The hip and waist roll drives of a humanoid robot need a hollow motor shaft, 150 a year. It joins the motor to the reducer and the brake. Positions are in mm from its front end.

- 0 to 5: carries the outer ring of a bearing, 21 across.
- 9.8 to 19.8: drives the reducer's wave generator, bore 25 with flats 24 apart.
- 29.5 to 46.5: carries the motor's magnet ring, bore 51, bonded.
- 50 to 55: sits in a bearing of bore 17.
- 63 to 73: drives the brake's hub, bore 17 with flats 16 apart. The hub comes on from the rear.
- 79.2 to 80.7: carries an encoder ring, bore 17.04, bonded.
- A cable tube runs through it at another speed. It is 12 across at the front bearing and 11.7 behind 6.5.
- Torque: 2 N m from the motor, 1.3 N m from the brake. Speed: up to 4,800 rpm.

Every seat shares one axis, so the shaft is turned from bar and only the flats are milled. I choose 7075 aluminium: the reducer multiplies the shaft's inertia by its ratio squared, and steel would weigh nearly three times as much.

The bore is 13 mm, which leaves 0.65 mm round the relieved cable tube. At the brake's flats the wall is then about 1.5 mm. Taken as a 16/13 tube, it sees about 3 MPa of shear from 1.3 N m.

Every seat but the encoder ring's ends at a stop. The wave generator slides on from the front against a 29 mm collar, and the magnet ring from the rear against a 54 mm flange. The rear bearing stops at a shoulder 19.4 mm across. The brake's flats run out to the rear end, so the hub slides along them and stops where they begin. The rear journal is 0.01 mm over size for a light press; the magnet ring's seat is 0.04 mm under, for adhesive.

The part in CadQuery (millimetres):

```python
"""Rotor shaft L braked. z runs from the actuator's output face to the rear; the shaft's front end lies at z = 40."""

import math
import cadquery as cq

SLIP = 0.04  # play of a pilot, a pin or a bonded seat; it comes off the shaft
BEARING_PRESS, BEARING_BOND = 0.01, 0.02  # a bearing's ring sits on k5 or in N6, or is bonded where it has one shoulder only
LEAD_IN = 0.4
BALL_BEARING = {"688": (8, 16, 5), "6800": (10, 19, 5), "6801": (12, 21, 5), "6803": (17, 26, 5), "6805": (25, 37, 7)}
WINDING_GAP = 1.5  # the least air between an end winding and the screw heads under it
SHAFT_FLAT = 0.5  # depth of the flats that drive the wave generator and the brake's hub
SEAL = 3  # the seals and the smallest crossed roller bearing are made to order by their suppliers
BRACKET_FLANGE, BRACKET_FLOOR = 4, 5
BRAKE_ROOM = 18
BRAKE_HUB_Z = (-11, -1)
MAGNET = 1.5


class Rotary:
    """One frame size of the rotary actuator. Bolt circles are (diameter, thread)."""

    def __init__(self, plate, roller, spline, cup, motor, tube, nose, bearings, brake=False, clamp=2):
        self.plate = plate  # the bracket that it is screwed to
        self.roller = roller  # crossed roller bearing: bore, outside, width
        self.spline = spline  # circular spline: outside, width, bolt circle, thread, screws
        self.cup = cup  # flexspline: pitch diameter, depth, boss, boss thickness, bore, bolt circle, thread, screws
        self.motor = motor  # outside, stack, end winding, air gap diameter, rotor bore, bare rim
        self.tube = tube  # outside, bore
        self.nose = nose
        self.bearings = bearings
        self.brake = brake
        self.clamp = clamp  # rim of the clamp disc

    face = property(lambda u: u.plate + 1)
    roller_z = property(lambda u: u.face + SEAL)
    disc_z = property(lambda u: u.roller_z + u.roller[2])
    cup_z = property(lambda u: u.disc_z + u.clamp)
    nose_z = property(lambda u: u.cup_z + u.cup[3] + u.cup[6] + 1)
    spline_z = property(lambda u: u.cup_z + u.cup[1])
    stack_z = property(lambda u: math.ceil(u.spline_z + u.spline[1] + u.spline[3] + WINDING_GAP) + u.motor[2])
    rear_z = property(lambda u: u.stack_z + u.motor[1] + u.motor[2] + 1)
    deck_z = property(lambda u: u.rear_z + (BRAKE_ROOM + BRACKET_FLANGE + 1) * u.brake)  # floor of the piece that carries the board
    magnet_z = property(lambda u: u.deck_z + BRACKET_FLOOR + 0.2)


LARGE = Rotary(plate=8, roller=(60, 90, 13), spline=(85, 10, 75, 4, 12), cup=(63.5, 21.8, 40, 5, 20, 30, 6, 8),
               motor=(85, 13, 5.5, 63, 51, 2.2), tube=(12, 9), nose=25, bearings=("6801", "6803"), brake=True, clamp=3)


def half_section(corners):
    """The sketch of a turned piece through corners (diameter, z) or (diameter, z, chamfer)."""
    corner_points, points = [cq.Vector(c[0] / 2, c[1]) for c in corners], []
    for k, (corner, p) in enumerate(zip(corners, corner_points)):
        if len(corner) > 2:
            back = (corner_points[k - 1] - p).normalized()
            on = (corner_points[(k + 1) % len(corner_points)] - p).normalized()
            points += [p + back * corner[2], p + on * corner[2]]
        else:
            points.append(p)
    return cq.Workplane("XZ").polyline([(p.x, p.y) for p in points]).close()


def shaft_flats(across, z0, z1):
    return cq.Workplane("XY", origin=(0, 0, z0)).rarray(across + 4, 1, 2, 1).rect(4, across).extrude(z1 - z0)


def rotor_flats(u):
    """Width across, start and end of the flats for the wave generator, and of those for the brake's hub."""
    journal = BALL_BEARING[u.bearings[1]][0]
    return [(u.nose - 2 * SHAFT_FLAT - SLIP, u.nose_z, u.spline_z + u.spline[1]), (journal - 2 * SHAFT_FLAT - SLIP, u.deck_z + BRAKE_HUB_Z[0], u.magnet_z + MAGNET)][:1 + u.brake]


u = LARGE

front_seat, front_width = BALL_BEARING[u.bearings[0]][1] + BEARING_BOND, BALL_BEARING[u.bearings[0]][2]
journal, inside, seat = BALL_BEARING[u.bearings[1]][0] + BEARING_PRESS, u.tube[0] + 1, u.motor[4] - SLIP
wave_end, start, end, tip = u.spline_z + u.spline[1], u.stack_z - 2, u.stack_z + u.motor[1] + 2, u.magnet_z + MAGNET
floor = u.nose_z + front_width
shaft = half_section([(front_seat, u.nose_z, 0.3), (u.nose - SLIP, u.nose_z, 0.3), (u.nose - SLIP, wave_end), (u.nose + 4, wave_end), (u.nose + 4, start - 2),
                      (u.motor[4] + 3, start - 2), (u.motor[4] + 3, start), (seat, start), (seat, end, LEAD_IN), (journal + 2.4, end),
                      (journal + 2.4, u.rear_z - 1), (journal, u.rear_z - 1), (journal, tip, 0.3), (inside, tip), (inside, floor + 1),
                      (front_seat - 2.2, floor + 1), (front_seat - 2.2, floor), (front_seat, floor)]).revolve(360, (0, 0, 0), (0, 1, 0))
for flats in rotor_flats(u):
    shaft = shaft.cut(shaft_flats(*flats))

result = shaft
```
